The front door of a bench instrument is hollowed from side to side, so its two steel uprights cannot be joined at the top by a straight bar. This part joins them and closes the door's top. Datum: the middle of the hollow, on the door's outer face. The uprights are centred 294 mm to the left and 299 to the right, 20 mm wide, and reach from 6 to 38 mm behind the face. The 3 mm skin's hollow has a 350 mm radius about an upright axis 222.7 mm in front of the face. Its side walls leave 304 mm to the left and 309.5 to the right. Above the uprights there are 6 mm to the skin's top edge; the cabinet's roof is cut away to 378 mm radius about the same axis. A hand may pull the uprights apart with 50 N. Yearly need: 300.

The link has to run round the back of the hollow within 6 mm of height, which suits a flat plate: 4 mm mild steel, cut to outline, welded onto the uprights' ends and powder coated.

Its front edge follows the skin at 353.2 mm radius, 0.2 mm behind the skin's inside. The rear edge is at 375 mm, 3 mm short of the roof. That leaves a band 21.8 mm wide. At both ends it broadens into pads that reach back 38 mm and cover the uprights to within 0.25 mm, so there is a long seam to weld.

The bow is the weak place. Its middle lies about 119 mm behind the uprights' centre line, so 50 N gives 6 N m. On a section modulus of 4 × 21.8² / 6 = 317 mm³ that is 19 MPa, far below the steel's 235 MPa yield.

The model, in build123d:

```python
"""Door cap. The brief's datum lies at x = 435, y = 0. y runs to the rear, and z up from the floor: the uprights end at z = 884."""

import math
from build123d import *

X, Y, Z = Vector(1, 0, 0), Vector(0, 1, 0), Vector(0, 0, 1)
CUT, KEEP = Mode.SUBTRACT, Mode.INTERSECT
DOOR_D = 38
WALL = 3
SEAM = 2.5
LEFT_SEAM = 125
RIGHT_SEAM = 750
HINGE_SEAM = 3.5
DOOR_XS = (LEFT_SEAM + HINGE_SEAM / 2, RIGHT_SEAM - SEAM / 2)
HOLLOW_X, HOLLOW_HALF, HOLLOW_R = 435, 270, 350
HOLLOW_Y = -math.sqrt(HOLLOW_R**2 - HOLLOW_HALF**2)
STILE_ZS = (348, 884)
DOOR_CAP_W = 22
DOOR_CAP_T = 4


def pull(axis, sketch, span, mode=Mode.ADD):
    """Extrudes a sketch along an axis; it is drawn in the two other axes, in their order."""
    plane = {"x": Plane.YZ.offset(span[0]), "y": Plane.XZ.offset(-span[0]), "z": Plane.XY.offset(span[0])}[axis]
    extrude(plane * sketch, amount=span[1] - span[0], dir={"x": X, "y": Y, "z": Z}[axis], mode=mode)


def pads(axis, size, points, span, mode=Mode.ADD, r=0):
    """Rectangles of one size, with corner radius r, about the points."""
    with BuildSketch() as sketch:
        with Locations(*points):
            if r * 2 == min(size):
                SlotOverall(max(size), min(size), rotation=90 * (size[1] > size[0]))
            elif r:
                RectangleRounded(*size, r)
            else:
                Rectangle(*size)
    pull(axis, sketch.sketch, span, mode)


def block(xs, ys, zs, mode=Mode.ADD, r=0, axis="z"):
    spans = dict(x=xs, y=ys, z=zs)
    span = spans.pop(axis)
    pads(axis, [abs(b - a) for a, b in spans.values()], [tuple((a + b) / 2 for a, b in spans.values())], span, mode, r)


def rounds(axis, d, points, span, mode=Mode.ADD):
    with BuildSketch() as sketch:
        with Locations(*points):
            Circle(d / 2)
    pull(axis, sketch.sketch, span, mode)


def bores(axis, d, points, span):
    rounds(axis, d, points, span, CUT)


zs, centre = (STILE_ZS[1], STILE_ZS[1] + DOOR_CAP_T), [(HOLLOW_X, HOLLOW_Y)]
with BuildPart() as p:
    rounds("z", 2 * (HOLLOW_R + WALL + DOOR_CAP_W), centre, zs)
    block(DOOR_XS, (WALL + 0.2, 200), zs, KEEP)
    block((DOOR_XS[0] + 4.5, DOOR_XS[1] - 4.5), (WALL + 0.2, DOOR_D), zs, r=2)
    bores("z", 2 * (HOLLOW_R + WALL + 0.2), centre, zs)

result = p.part
```
